- Charging contact on the back of a delivery robot, pressed by a sprung strip of the dock. Two a robot, 6,000 a year.
- Datum: the carrier's face, mm. The contact sits over a plastic bar, 86 long, 13 wide and 14 high.
- It is held by M3 screws 53 either side of the middle, through brass sleeves 5 across; a ring terminal clamps behind one of them.
- It passes through a window 93 x 14 in the rear cover, whose skin lies about 14 above the datum. The dock's strip must meet the contact before the cover.
- 4.2 A at 29.4 V for about five hours a day; thousands of dockings.
- Wet mopping, cleaning agents.

The current has to come from a rubbing face to a screw without a soldered joint, so I make face and feet from one strip. Brass C260, 1 mm thick, bends well. Laser-cut and bent to a hat, it lies over the plastic bar, which backs the face against the dock's pressure.

The face is 90 mm long and 12 mm wide, leaving 1.5 mm at the ends of the window and 1 mm along its sides. It stands 15 mm above the carrier, so it is about 1 mm proud of the cover.

Two feet turn outward to the screws, with 3.4 mm holes. They rest on the sleeves, so the joint clamps metal on metal and does not loosen as plastic creeps.

Even from the far end the path is about 0.6 milliohm, which makes 0.01 W at 4.2 A. Nickel plating, 8 µm, keeps the face from tarnishing under cleaning agents.

CAD program (build123d, mm):

```python
"""Dock contact."""

import math
from build123d import *

CONTACT_SIZE = (90, 12)
CONTACT_SHEET = 1
CONTACT_FACE = 232
CONTACT_FEET = 53
CARRIER_Y = 217
BASE = (Align.CENTER, Align.CENTER, Align.MIN)
SIDES = (-1, 1)


def tan(degrees):
    return math.tan(math.radians(degrees))


def upward(spots, z):
    return [Pos(x, y, z) for x, y in spots]


def boss(places, d, length, draft=0.0, mode=Mode.ADD):
    """A post along each place's z, d across at the place; it widens by the draft."""
    with Locations(*places):
        if draft:
            Cone(d / 2, d / 2 + length * tan(draft), length, align=BASE, mode=mode)
        else:
            Cylinder(d / 2, length, align=BASE, mode=mode)


def bore(places, d, length, draft=0.0):
    boss(places, d, length, draft, Mode.SUBTRACT)


def bent(points, thickness, plane=Plane.YZ):
    """The section of a bent sheet whose middle runs through the points; the inside radius is one thickness."""
    line = [Vector(p) for p in points]
    ways = [(b - a).normalized() for a, b in zip(line, line[1:])]
    lefts = [Vector(-w.Y, w.X) for w in ways]
    mitres = [lefts[0], *((p + q) / (1 + p.dot(q)) for p, q in zip(lefts, lefts[1:])), lefts[-1]]
    face = Face(Wire.make_polygon([p - m * thickness / 2 for p, m in zip(line, mitres)] + [p + m * thickness / 2 for p, m in zip(line, mitres)][::-1]))
    for p, m, a, b in zip(line[1:], mitres[1:], ways, ways[1:]):
        inward = m * math.copysign(thickness / 2, a.cross(b).Z)
        for corner, radius in ((p + inward, thickness), (p - inward, 2 * thickness)):
            face = face.fillet_2d(radius, [face.vertices().sort_by_distance(corner)[0]])
    return plane.location * face


leg, foot, t = (CONTACT_SIZE[0] - CONTACT_SHEET) / 2, CONTACT_FEET + 5, CONTACT_SHEET
crown = CONTACT_FACE - CARRIER_Y - t / 2
with BuildPart() as contact:
    extrude(bent([(-foot, t / 2), (-leg, t / 2), (-leg, crown), (leg, crown), (leg, t / 2), (foot, t / 2)], t, Plane.XZ), amount=CONTACT_SIZE[1] / 2, both=True)
    bore(upward([(s * CONTACT_FEET, 0) for s in SIDES], 0), 3.4, t)

result = contact.part
```
